- Closes the view between a robot's skirt and its waist, and passes the waist's load to the deck below.
- Datum: the column's centre, on top of the deck.
- Deck: 150 x 104 mm, with M4 nuts at ±56 by ±21 mm. Column, leads and a row of screw heads, 112 x 8 mm, come up through its middle. The leads' grommets stand 2 mm proud there and take up 77 x 75 mm.
- Waist: stands on this part with an oval foot, 148 x 108 mm, held by the same four screws.
- Skirt: rim 10 mm below the datum, inside about 190 x 149 mm. A U-shaped cut in its front reaches 61 mm below the datum. In service it slides up 90 mm past this part.
- Warm air from the electronics leaves between skirt and part.
- A 100 N slap, straight down on a button 86 mm behind the datum, passes through.
- 25 a year.

Two jobs meet here: a skin that people see and a flange that carries load. Printed in PA12, both are one piece, and a closed oval that narrows at both ends needs no mould.

The flange is 3 mm thick and lies clamped between deck and waist. The slap lands 34 mm behind the deck's edge, so it also tips the waist: the two front screws, 73 mm ahead of that edge, hold it with 100 x 34 / 73 = 47 N, or 23 N each. The flange itself is only squeezed, by about 147 N at the rear. The waist's foot stands in a recess with 0.5 mm of room in front and behind and about 1.7 mm at the sides. The middle is open, 92 x 80 mm, with a 116 x 16 mm slot across it for the screw heads.

Below the flange the skin is 2.5 mm thick and hangs 77 mm below the deck's top, 16 mm past the bottom of the skirt's U, so no edge shows there. At its fullest it is 180 mm wide. That leaves air gaps of nearly 4 mm in front and more at the sides, and lets the skirt slide past.

The upper rim rises 7 degrees toward the rear. Round the waist's recess it thins toward its edge, to about 1 mm at the sides. The outside is painted black.

The part in CadQuery (millimetres):

```python
"""Hip. Heights are from the floor: the deck's top, the brief's datum, is at z = 535. The front faces -y."""

import math
import cadquery as cq

HIP = [(458, 87, 73, 68, 2.3), (480, 90, 75, 71, 2.3), (505, 90, 73, 70, 2.3), (526, 87, 67, 66, 2.4), (540, 83, 60, 62, 2.4), (553, 77, 53, 59, 2.4), (564, 70, 46, 55, 2.4)]
WAIST = [(541, 74, 54, 54, 2.4), (556, 75, 54, 54, 2.4), (579, 78, 54, 54, 2.4), (604, 81, 54, 55, 2.5), (628, 86, 55, 56, 2.6),
         (640, 89, 56, 57, 2.6), (653, 93, 59, 58, 2.7), (677, 99, 62, 60, 2.8), (696, 104, 63, 61, 2.9)]
WALL = 2.5
SHEET = 2
HIP_DECK_Z = 533
FLANGE = 3
HIP_SCREWS = [(x, y) for x in (-56, 56) for y in (-21, 21)]
HIP_SEAM_Z, HIP_TILT = 553, 7
UP = (True, True, False)


def row_at(rows, z):
    """The row at height z, on curves that pass through the given rows and never overshoot them."""
    rates = [[(v - u) / (b[0] - a[0]) for u, v in zip(a, b)] for a, b in zip(rows, rows[1:])]
    slopes = [rates[0], *([2 * p * q / (p + q) if p * q > 0 else 0 for p, q in zip(a, b)] for a, b in zip(rates, rates[1:])), rates[-1]]
    k = max(sum(row[0] <= z for row in rows[:-1]) - 1, 0)
    h = rows[k + 1][0] - rows[k][0]
    t = (z - rows[k][0]) / h
    return [(1 + 2 * t) * (1 - t) ** 2 * a + t * (1 - t) ** 2 * h * p + t * t * (3 - 2 * t) * b + t * t * (t - 1) * h * q
            for a, b, p, q in zip(rows[k], rows[k + 1], slopes[k], slopes[k + 1])]


def oval(z, half, fore, rear, n, count=28):
    """The points of one row, from the middle of the back round."""
    ways = [(-math.sin(2 * math.pi * k / count), math.cos(2 * math.pi * k / count)) for k in range(count)]
    ways = [(u, v, (abs(u) ** n + abs(v) ** n) ** (1 / n)) for u, v in ways]
    return [cq.Vector(half * u / full, (rear - fore) / 2 + (rear + fore) / 2 * v / full, z) for u, v, full in ways]


def closed(points):
    return cq.Wire.assembleEdges([cq.Edge.makeSpline(points, periodic=True, parameters=list(range(len(points) + 1)))])


def evenly(points, count):
    """Points at even steps along a fine line: a loft through uneven sections bulges."""
    run = [0]
    for a, b in zip(points, points[1:]):
        run.append(run[-1] + (b - a).Length)
    spots = [(max(sum(r <= s for r in run[:-1]) - 1, 0), s) for s in (run[-1] * k / (count - 1) for k in range(count))]
    return [points[i] + (points[i + 1] - points[i]) * ((s - run[i]) / (run[i + 1] - run[i])) for i, s in spots]


def lofted(fine, count, wall=0, ends=(-1, 1)):
    """A smooth solid through rings of points. With wall it is the room inside, whose ends lie so far above the first and last ring."""
    rings = list(zip(*(evenly(line, count) for line in zip(*fine))))
    if wall:
        def inward(i, k):
            return (rings[min(i + 1, count - 1)][k] - rings[max(i - 1, 0)][k]).cross(rings[i][(k + 1) % len(rings[i])] - rings[i][k - 1]).normalized()

        inner = [[p + inward(i, k) * wall for k, p in enumerate(ring)] for i, ring in enumerate(rings)]
        for i, past in zip((0, -1), ends):
            inner[i] = [cq.Vector(p.x, p.y, rings[i][0].z + past) for p in inner[i]]
        rings = inner
    return cq.Solid.makeLoft([closed(list(ring)) for ring in rings])


def skin(rows, count, wall=0):
    low, high = rows[0][0], rows[-1][0]
    solid = lofted([oval(*row_at(rows, low + (high - low) * k / 200)) for k in range(201)], count, wall)
    return cq.Workplane(obj=solid)


def deck_opening(z, height):
    """The holes in the flanges of hip and waist: one round the column, the row of screw heads and the leads, and four for the waist's screws."""
    plane = cq.Workplane("XY", origin=(0, 0, z))
    column = plane.rect(92, 80).extrude(height).edges("|Z").fillet(14)
    leads = plane.rect(116, 16).extrude(height, combine=False).edges("|Z").fillet(6)
    screws = plane.pushPoints(HIP_SCREWS).circle(2.25).extrude(height, combine=False)
    return column.union(leads).union(screws)


seat = HIP_DECK_Z + SHEET
room = skin(HIP, 10, WALL).cut(cq.Workplane("XY", origin=(0, 0, seat)).box(200, 200, 65, centered=UP))
above_seam = (
    cq.Workplane("XY")
    .box(240, 240, 40, centered=UP)
    .rotate((0, 0, 0), (1, 0, 0), HIP_TILT)
    .translate((0, 0, HIP_SEAM_Z))
)

# the waist nests here
_, half, fore, rear, n = row_at(WAIST, HIP_SEAM_Z + 5)
nest_outline = closed(oval(seat + FLANGE, half + 0.5, fore + 0.5, rear + 0.5, n))
nest = cq.Workplane(obj=cq.Solid.extrudeLinear(nest_outline, [], cq.Vector(0, 0, 40)))

result = (
    skin(HIP, 10)
    .cut(room)
    .cut(above_seam)
    .cut(nest)
    .cut(deck_opening(seat - 1, FLANGE + 2))
)
```
